Close the open underside of a robot's cast base against water a metre deep, and carry a circuit board and a cable clamp inside it. From the robot's vertical axis, x forward, the base spans x −372 to 278 and y ±243, with front flanks running from (110, ±243) to (278, ±62); these corners are rounded to 280 and 120 mm, the rear ones to 22 mm. M5 threads lie in its 22 mm wide rim at (−363, ±46), (−363, ±138), (−359, ±230), (−267, ±234), (−175, ±233), (−128, ±166), (−81, ±233), (0, ±233), (85, ±215), (160, ±172), (218, ±113), (252, ±47) and (198, 0). The base stands on 60 mm pads at (−128, ±208) and (240, 0), 10 mm above a table. A gasket takes 1 mm of that. The board's M3 spacers stand at x −326 and −218, y 0 and ±69; the clamp's M6 post at (−120, 0). 2,000 are needed a year.

Height decides the thickness. Of the 10 mm under the base, the gasket takes 1 mm and the tallest screw head, an M6 button head, 3.3 mm. A 5 mm plate leaves 0.7 mm.

It is also strong enough. A metre of water is 0.0098 MPa, and over the 442 mm between the side rims that gives roughly 0.5 × 0.0098 × 442² / 5² = 38 MPa, low for 5052-H32. The water pushes the plate towards the base, not down onto the table.

The outline follows the base, with three open notches round the pads. Each leaves at least 3 mm to its pad, so the plate never carries the robot. A flat plate with 32 holes is a laser job: 25 of 5.5 mm for the rim, six of 3.6 mm for the board and one of 6.6 mm for the post. The last seven open inside the gasket, so their screws are set in sealing compound, under the head as well. It is powder-coated.

The model, in FreeCAD:

```python
"""Floor plate. Closes the base from below, on a gasket; under a metre of water it bears 40 MPa"""

import math
import FreeCAD as App
import Part
from FreeCAD import Vector

SIDES = (1, -1)
CLEAR = {3: 3.4, 4: 4.5, 5: 5.5, 6: 6.6, 8: 9, 10: 11, 12: 13.5, 16: 17.5}
BASE_REAR = -372
BASE_FRONT = 278
BASE_HALF = 243
BASE_BOLTS = [(-128, 208), (-128, -208), (240, 0)]
NOTCH_W = 66
FLOOR_T = 5
FLOOR_NOTCH = 4
FLOOR_NOSE = (262, 79)
SMB_AT = (-272, 0)
SMB = (120, 150)
FLOOR_POST = (-120, 0)


def grid(w, h, centre=(0, 0)):
    return sorted({(centre[0] + i * w / 2, centre[1] + j * h / 2) for i in SIDES for j in SIDES})


def outline(corners):
    """A face from corners (u, v, radius)."""
    points = [Vector(u, v, 0) for u, v, _ in corners]
    turns = []
    for k, p in enumerate(points):
        a, b = (points[k - 1] - p).normalize(), (points[(k + 1) % len(points)] - p).normalize()
        half, middle, r = a.getAngle(b) / 2, (a + b).normalize(), corners[k][2]
        turns.append((p + a * (r / math.tan(half)), p + middle * (r / math.sin(half) - r), p + b * (r / math.tan(half))))
    edges = []
    for k, turn in enumerate(turns):
        edges += [Part.LineSegment(turns[k - 1][2], turn[0]).toShape(), Part.Arc(*turn).toShape()]
    return Part.Face(Part.Wire(edges))


def pierced(shape, points, d):
    """Holes that are cut or moulded with the piece."""
    return shape.cut([Part.makeCylinder(d / 2, 60, Vector(u, v, -30)) for u, v in points])


FLOOR_SCREWS = [(x, s * y) for s in SIDES for x, y in ((-363, 46), (-363, 138), (-359, 230), (-267, 234), (-175, 233), (-128, 166), (-81, 233), (0, 233), (85, 215), (160, 172), (218, 113), (252, 47))] + [(198, 0)]
BASE_PLAN = [(BASE_REAR, -BASE_HALF, 22), (110, -BASE_HALF, 280), (BASE_FRONT, -62, 120), (BASE_FRONT, 62, 120), (110, BASE_HALF, 280), (BASE_REAR, BASE_HALF, 22)]


def floor_plan():
    """The outline of the floor plate, which goes round the three feet."""
    (x, y), _, (nose, _) = BASE_BOLTS
    half, back = NOTCH_W / 2 + FLOOR_NOTCH, NOTCH_W / 2
    left = [(nose - back, half, 18), (FLOOR_NOSE[0], half, 10), (*FLOOR_NOSE, 40), BASE_PLAN[-2],
            (x + half, BASE_HALF, 10), (x + half, y - back, 18), (x - half, y - back, 18), (x - half, BASE_HALF, 10), BASE_PLAN[-1]]
    return [(x, -y, r) for x, y, r in left[::-1]] + left


SMB_SCREWS = grid(SMB[0] - 12, SMB[1] - 12) + grid(SMB[0] - 12, 0)
shifted = lambda points, by: [(u + by[0], v + by[1]) for u, v in points]

floor = outline(floor_plan()).extrude(Vector(0, 0, FLOOR_T))
floor = pierced(floor, FLOOR_SCREWS, CLEAR[5])
floor = pierced(floor, shifted(SMB_SCREWS, SMB_AT), 3.6)
floor = pierced(floor, [FLOOR_POST], CLEAR[6])

result = floor
Part.show(result)
```
